- Covers and seals the three keys on top of a robotic mower, and carries its two rain-sensing pins.
- Datum: the flat deck below, under the middle key's centre; x forward.
- Keys: 32 mm square, corners 8 mm, at y 0 and ±41. They stand on one soft sheet whose top is at z 14; it needs 0.6 mm of squeeze round each key.
- Key board under the sheet: x -44 to 19, y ±35 behind x -19 and ±60 in front of it. Sheet and board have 9 mm notches at the front screws.
- Deck holes for 3.5 mm screws from below: (-80, ±50), (-24, ±41), (17, ±20.5).
- Foam seal on the deck, squeezed to 1.9 mm. No water may reach the screw holes.
- Rain pins: 3 mm, at (-113.5, ±5), heads at z 20.5, open to the rain.
- Hinge lugs, 18 mm high, at x 26 to 36, 39 to 63 mm off centre. They carry a stop bar, whose two arms run forward from x 24, 35 to 39 mm off centre, at z 8.5 to 17.5. Its 4 mm hinge pin runs right across from lug to lug, at x 31, z 13.
- Room: y ±75, forward to x 43.
- Sun, rain, hand pressure. 20,000 a year.

What matters is one dry space that holds the keys and every screw hole. A sealing wall hangs from the panel's underside and presses on the foam. It runs outside the key board and bulges forward round the two front screws, so all six bosses stand inside it.

The keys need pressure close by, which is why the front bosses sit between them. Collars, about 1.6 mm thick, hang round the key holes and press the soft sheet by 0.6 mm. The holes clear the keys by about 0.3 mm at the foot and 0.8 at the top, so the keys don't bind.

The part is moulded in ASA for sunlight, with walls of 2.4 mm and a crowned top that sheds water. Its outer edge slopes: at the front it is 20 mm above the deck, over the hinge lugs. A small tab at the tail holds the rain pins in tight holes. Roots of wall, collars and bosses are rounded by 0.7 mm, because some of them stand only 1.5 mm apart.

The model, in build123d:

```python
"""Panel. The brief's datum lies at (8, 0, 218) here; x forward, z up."""

import functools
import math
from build123d import *

SIDES = (-1, 1)                     # right, left
ADD, CUT_OUT = Mode.ADD, Mode.SUBTRACT
UP = (Align.CENTER, Align.CENTER, Align.MIN)
PRESS = 0.08
PILOT = {2.9: 2.3, 3.5: 2.8, 4.2: 3.4}   # cored holes for the thread-forming screws


def slope(degrees):
    return math.tan(math.radians(degrees))


def both(points):
    """The points of the left side, each with its twin on the right."""
    return [(x, s * y) for x, y in points for s in SIDES]


def peg(d, root, tip, mode=ADD, draft=0.6):
    """A boss or a cored hole at the current locations: d across at the height root, narrowing toward the height tip."""
    radii = (d / 2, d / 2 - abs(tip - root) * slope(draft))
    with Locations((0, 0, min(root, tip))):
        if draft:
            Cone(*(radii if tip > root else radii[::-1]), abs(tip - root), align=UP, mode=mode)
        else:
            Cylinder(d / 2, abs(tip - root), align=UP, mode=mode)


def plan(corners, grow=0.0):
    """An outline that is symmetric about the x axis, from the (x, y, radius) corners of its left side, rear first."""
    ring = [*[(x, -y, r) for x, y, r in corners], *corners[::-1]]
    with BuildSketch() as sketch:
        Polygon(*[(x, y) for x, y, _ in ring], align=None)
        for x, y, r in ring:
            fillet(sketch.vertices().sort_by_distance((x, y, 0))[0], r)
        if grow:
            offset(amount=grow)
    return sketch.face()


def oblong(x0, x1, half, radius):
    return [(x0, half, radius), (x1, half, radius)]


def drafted(corners, root, tip, grow=0.0, draft=1.0):
    """A prism on that outline at the height root, narrowing toward the height tip."""
    ends = ((root, grow), (tip, grow - abs(tip - root) * slope(draft)))
    return Solid.make_loft([Pos(0, 0, z) * plan(corners, g).outer_wire() for z, g in ends], ruled=True)


def border(faces):
    """The edges round a patch of faces, and round its holes."""
    edges = [edge for face in faces for edge in face.edges()]
    return [edge for edge in edges if edges.count(edge) == 1]


DECK_Z = 218                        # the flat deck under the panel
COVER_WALL = 2.4
PANEL_PLAN = [(-110, 72, 18), (48, 72, 20)]
PANEL_TOP = [(-112, 227), (-89, 242), (-12, 246), (52, 244.5)]
PANEL_CROWN, PANEL_TAB = 900, oblong(-112, -99, 14, 4.5)
PANEL_EDGE = Plane((48, 0, 238), z_dir=(-16, 0, 158))           # its lower edge
PANEL_BOX = [*oblong(-86, 29.5, 63, 8), (29.5, 32, 6), (33.5, 26, 6)]      # the sealing wall; it bulges forward between the stop bar's arms
PANEL_FRONT_SCREWS = both([(25, 20.5)])
PANEL_SCREWS = both([(-72, 50), (-16, 41)]) + PANEL_FRONT_SCREWS
PANEL_GASKET_GAP = 1.9
PANEL_COVE = 0.7                    # at the roots of its sealing wall, collars and bosses, which stand 1.5 apart
KEYS, KEY_W, KEY_R = [(8, y) for y in (-41, 0, 41)], 32, 8
KEY_BOARD_Z, MAT, PCB = 228, 2.4, 1.6
KEY_COLLAR_Z = KEY_BOARD_Z + PCB + MAT - 0.6        # the panel's collars press the keypad's sheet
RAIN_PINS = both([(-105.5, 5)])
RAIN_D = 3
TAB_TOP = 238.5


@functools.cache
def under_panel(depth=0.0):
    """All that lies that far or more under the panel's top: its side profile, crowned across."""
    tail, knee, top, front = [(x + depth * (x < -100), z - depth * (x > -100)) for x, z in PANEL_TOP]
    hub = Axis((0, 0, PANEL_TOP[2][1] - PANEL_CROWN), (1, 0, 0))
    with BuildPart() as part:
        with BuildSketch(Plane.XZ):
            with BuildLine():
                crown = ThreePointArc(knee, top, front)
                TangentArc(knee, tail, tangent=-(crown % 0))
                Polyline(tail, (tail[0], 200), (front[0], 200), front)
            make_face()
        revolve(axis=hub, revolution_arc=12)
    return part.part.rotate(hub, -6)


def crowned(part):
    """The faces of the panel's top, or of its underside."""
    return [face for face in part.faces() if face.geom_type in (GeomType.TORUS, GeomType.REVOLUTION, GeomType.SPHERE)]


def panel_body(wall=0.0):
    with BuildPart() as part:
        add(drafted(PANEL_PLAN, 215, 250, 0.8 - wall, 2))
        add(under_panel(wall), mode=Mode.INTERSECT)
        fillet(border(crowned(part)), wall / 2 if wall else 3)
    return part.part


def key_outline(grow=0.0):
    return oblong(-KEY_W / 2 - grow, KEY_W / 2 + grow, KEY_W / 2 + grow, KEY_R + grow)


sill = DECK_Z + PANEL_GASKET_GAP
with BuildPart() as inside:     # sealing wall, key collars and screw bosses
    add(drafted(PANEL_BOX, 250, sill, 0.3, 0.6))
    add(drafted(PANEL_BOX, sill, 250, -1.8, 0.6), mode=CUT_OUT)
    with Locations(*KEYS):
        add(drafted(key_outline(), 250, KEY_COLLAR_Z, 2, 0.6))
    with Locations(*PANEL_SCREWS):
        peg(8, 250, DECK_Z)
        peg(PILOT[3.5] + 0.2, DECK_Z, 241, CUT_OUT)
    add(under_panel(COVER_WALL / 2), mode=Mode.INTERSECT)
with BuildPart() as part:
    add(panel_body())
    add(panel_body(COVER_WALL), mode=CUT_OUT)
    add(drafted(PANEL_TAB, 218, TAB_TOP, draft=6) - panel_body(COVER_WALL / 2))
    add(drafted(PANEL_TAB, 218, TAB_TOP - COVER_WALL, -2.2, 6), mode=CUT_OUT)
    with Locations(*RAIN_PINS):
        peg(RAIN_D - PRESS, TAB_TOP - COVER_WALL, TAB_TOP, CUT_OUT, 0)
    split(bisect_by=PANEL_EDGE)
    before = set(part.edges())
    add(inside.part)
    roots = [edge for edge in border(crowned(part)) if edge not in before]
    fillet(roots, PANEL_COVE)
    with Locations(*KEYS):
        add(drafted(key_outline(), 250, KEY_COLLAR_Z - 1, 0.5, 1), mode=CUT_OUT)

result = part.part
```
